A humanoid's waist and both ankles each bend about two axes that meet at a point. This is the piece in the middle, the same in all three.

Datum: the crossing point; x along the pitch axis, y along the roll axis, in mm.

- Pitch: fork cheeks 76 apart, with bushes whose 1 mm flanges face inward. A 12 mm shoulder screw comes through each cheek and ends in an M10 thread, 9.5 long, in this piece.
- Roll: lugs 42.2 apart carry a fixed 12 mm pin. This piece turns on it in two flanged bushes, 14 outside, 9 long, flange 20 × 1.
- Worst load: at the waist two push rods add 7.8 kN to the weight, about 9 kN along z in all.
- Pitch −45 to 40°, roll ±20°.
- 120 a year.

Both axes must meet, so one pin has to go through and the other must stop short of it. The roll pin runs through; the pitch axis is two screws, one in each end.

The piece is a plus shape milled from 7075-T6 bar, 73.9 mm long in x, 40 mm in y and 20 mm thick. These lengths leave a little play beside the bushes' flanges. The y arms are 24 mm wide and the thickness is 20 mm, so the 20 mm flanges are fully backed.

Each cheek carries 4.5 kN, about 42 mm from the centre, which bends the middle with 190 N m. There the 14 mm bore leaves 3 mm of metal above and below over the full 40 mm. That gives about 110 MPa, far below the alloy's yield. The inside corners have a 4.5 mm radius.

The bores are reamed and tapped in a jig, so that both axes stay square and in one plane.

The model, in OpenSCAD:

```openscad
// Cross. The spider of both ankles and of the waist.

$fn = 96;

LEAD = 0.4;  // lead-in chamfer
PITCH = 1.5;

// shoulder screws in flanged bushes
PIVOT_SEAT = 14;
PIVOT_GRIP = 10.1;
PIVOT_THREAD = 10;
PIVOT_LENGTH = 9.5;

CROSS_HALF = 36.95;
CROSS_LONG = 20;
CROSS_T = 24;

eps = 0.01;

// The outline of the arms, with the inside corners round as a cutter leaves them.
module arms() {
    offset(r = -4.5) offset(delta = 4.5) {
        square([2 * CROSS_HALF, 20], center = true);
        square([24, 2 * CROSS_LONG], center = true);
    }
}

// A cylinder to cut with, right through a length of 2 * half, with a lead-in at both mouths.
module bore(d, half) {
    r = d / 2;
    wide = r + 1.025 * LEAD;
    rotate_extrude()
        polygon([
            [0, -half - eps],
            [wide, -half - eps],
            [r, -half + LEAD],
            [r, half - LEAD],
            [wide, half + eps],
            [0, half + eps]
        ]);
}

// The tapped hole for a shoulder screw: blind with a run-out and a drill point.
// Its origin lies under the head of the screw.
module pin_thread(d, pitch, grip, length) {
    top = -grip;
    end = -grip - length - 1.5 * pitch;
    core = d - pitch;
    rotate_extrude()
        polygon([
            [0, end - 1.6 * pitch - 0.182 * core],
            [core / 2, end - 1.6 * pitch],
            [core / 2, end],
            [d / 2, end],
            [d / 2, top + eps],
            [0, top + eps]
        ]);
}

module cross_spider() {
    difference() {
        linear_extrude(height = CROSS_T - 4, center = true) arms();

        rotate([-90, 0, 0]) bore(PIVOT_SEAT - 0.01, CROSS_LONG);

        for (s = [1, -1])
            translate([s * (CROSS_HALF + PIVOT_GRIP), 0, 0])
                rotate([0, s * 90, 0])
                    pin_thread(PIVOT_THREAD, PITCH, PIVOT_GRIP, PIVOT_LENGTH);
    }
}

cross_spider();
```
